Inside the hollow foot of a robot arm, the wiring loom needs a fixed point from which its free loop starts. Please design the bar that spans the opening and carries the loom's bracket.

Datum: the bar's top face, and the midpoint between its fixings. The casting offers two downward ledges with M4 threads at y = ±64. Each ledge lies in a milled pocket; together the pockets leave 24 × 148 mm. A cover plate closes the foot 7 mm below the ledges, and screw heads must stay above it.

The bracket sits on top, centred on y = 35. Its foot is 38 long, and it reaches 8 mm to one side of the bar's centre line. It is held by two M3 screws at y = 20 and 50, put in from above.

The loom drags with about 10 N. Dry, indoors. 900 a year.

A flat bar does the job, so it is laser cut from S235 sheet, tapped and zinc plated. It needs no tool and no bend.

Thickness is settled from two sides. The M3 screws are threaded into the bar itself, which saves loose nuts, and 4 mm gives eight turns of 0.5 pitch. Below it, a 2.2 mm button head brings the total to 6.2 mm, inside the 7 mm available.

The bar is 18 wide, so the bracket's 8 mm reach is supported with 1 mm to spare. At 142 long it clears the pocket by 3 mm at each end. The fixing holes are 4.5 mm, and the corners have 4 mm radii.

Strength is no issue: 10 N at mid-span gives 10 × 128 / 4 = 320 N mm, or 8 MPa across a tapped hole.

The model, in FreeCAD:

```python
"""Cable bridge."""

import FreeCAD as App
import Part
from FreeCAD import Vector

CLEAR = {3: 3.4, 4: 4.5, 5: 5.5, 6: 6.6, 8: 9}

BRIDGE_BRACKET = 35
BRIDGE_THICK = 4
BRIDGE_EDGE = (-9, 9, -71, 71, 4)
BRIDGE_SCREWS = [(0, -64), (0, 64)]
BRACKET_PITCH = 30
BRIDGE_THREADS = [(0, BRIDGE_BRACKET + BRACKET_PITCH / 2), (0, BRIDGE_BRACKET - BRACKET_PITCH / 2)]

u0, u1, v0, v1, r = BRIDGE_EDGE
piece = Part.makeBox(u1 - u0, v1 - v0, BRIDGE_THICK, Vector(u0, v0, -BRIDGE_THICK))
corners = [e for e in piece.Edges if e.BoundBox.ZLength > BRIDGE_THICK / 2]
piece = piece.makeFillet(r, corners)

holes = []
for points, d in [(BRIDGE_SCREWS, CLEAR[4]), (BRIDGE_THREADS, 3)]:
    for x, y in points:
        holes.append(Part.makeCylinder(d / 2, BRIDGE_THICK + 2, Vector(x, y, -BRIDGE_THICK - 1)))

result = piece.cut(Part.makeCompound(holes))
Part.show(result)
```
